Inside our floor rail, cables up to 10 mm thick lie on the floor of a trough, and an energy chain has to slide over them at 400 mm/s. I need a roof for those cables that the chain can glide on.

The trough is 86 mm wide. Each wall has a bead, 1.5 mm proud and 2 mm high, centred 6 mm above the floor. The chain is 80 mm wide, its side bands are 4 mm thick, and it must run 22 mm above the floor, level with its own lower run further on. Allow 30 N per metre. Four pieces in line, with 3 mm gaps, cover 10,657 mm; a stop at the end of the row keeps them from being dragged along. They go in from above and must come out again for a cable change. 160 a year.

A long, plain channel with its open side down does it, extruded in PVC and cut to 2,662 mm.

The top is 3 mm thick with its upper face at 22 mm, which leaves 19 mm for the cables. The legs stand 82.6 mm apart over their outsides, so the chain's side bands run right beside them and hardly bend the top.

The beads leave 83 mm between them. Barbs on the legs measure 84.6 mm across, so each hooks 0.8 mm under its bead with 0.3 mm of play in height. The barbs slope at the bottom, and the deck snaps in under a push. With 1.2 mm legs, free over about 14.5 mm, that strains the plastic by 1.5 x 1.2 x 0.8 / 14.5² = 0.7%. Above the bead, 1.7 mm stays open beside each leg for a blade that lets the deck go.

The model, in build123d:

```python
"""Glide deck."""

from functools import cache
from build123d import *

TROUGH_W, BEAD, BEAD_UP = 86, (1.5, 2), 6  # the chain's trough and the beads in its walls
CHAIN_H = 22
DECK_L = 2662


def mirrored(points):
    """A symmetric outline from its right half."""
    return [*points, *[(-u, v) for u, v in reversed(points)]]


def outline(points, **options):
    """A polygon in the open sketch, whichever way round its points run."""
    area = sum(a[0] * b[1] - b[0] * a[1] for a, b in zip(points, [*points[1:], points[0]]))
    return Polygon(*(points if area > 0 else points[::-1]), align=None, **options)


def deck_section():
    """A channel, open side down, whose legs snap under the beads of the trough; a blade in the gap beside a leg lets it go."""
    leg, wall, barb, catch = TROUGH_W / 2 - BEAD[0] - 0.2, 1.2, 1, BEAD_UP - BEAD[1] / 2 - 0.3
    return mirrored([(leg - wall, CHAIN_H - 3), (leg - wall, 0), (leg, 0), (leg, 1), (leg + barb, catch - 0.5), (leg + barb, catch), (leg, catch), (leg, CHAIN_H)])


@cache
def make_glide_deck():
    """Roofs the cables that lie on the rail's floor, and carries the chain's upper run where there is no lower run under it"""
    with BuildPart() as part:
        with BuildSketch(Plane.XZ):
            outline(deck_section())
        extrude(amount=DECK_L / 2, both=True)
    return part.part


result = make_glide_deck()
```
